Background: a pinion is held on a gearbox shaft by one central screw. This part passes the screw's force to the pinion.

Requirements, measured from the floor of the recess in the pinion's end:

- The recess is 32 mm across and 7 mm deep. A profile moves past 2 mm beyond the pinion's end, so nothing may stand out of the recess.
- The pinion's bore is 22 mm. The shaft ends 1 mm below the recess floor and has an M8 thread, 19 mm deep.
- The screw is a countersunk M8 x 20.
- A 6 mm key in the shaft must not creep out.
- The teeth are straight, so there is no steady thrust, but the drive reverses at every stroke and the joint must stay tight.
- Oil and some release agent get there.
- 60 a year.

The part has to bridge the 22 mm bore and sink a screw head within 7 mm. I turn it from S235 bar: 30 mm across, which leaves 1 mm all round in the recess, and 6.5 mm thick, so it ends 0.5 mm below the pinion's face.

It bears on a ring 4 mm wide round the bore and also covers the key's end. As the shaft stops 1 mm short, the screw pulls on the pinion and not on the shaft.

The hole is 9 mm with a 90° countersink to 17.9 mm, about 4.5 mm deep. That puts the head flush and leaves 2 mm of straight bore below it. The screw then has 12.5 mm of its length in the shaft, over one and a half diameters. The outer edge has a 0.5 mm chamfer, and the part is zinc plated.

CAD program (CadQuery, mm):

```python
"""End washer."""

import cadquery as cq

CLEARANCE = {4: 4.5, 5: 5.5, 6: 6.6, 8: 9, 10: 11}
FLUSH_HEAD = 2.24  # a countersunk head, in thread diameters
WASHER_D, WASHER_T = 30, 6.5

washer = (
    cq.Workplane("XY")
    .circle(WASHER_D / 2)
    .extrude(WASHER_T)
    .faces(">Z")
    .edges()
    .chamfer(0.5)
    .faces(">Z")
    .workplane()
    .cskHole(CLEARANCE[8], FLUSH_HEAD * 8, 90)
)

result = washer
```
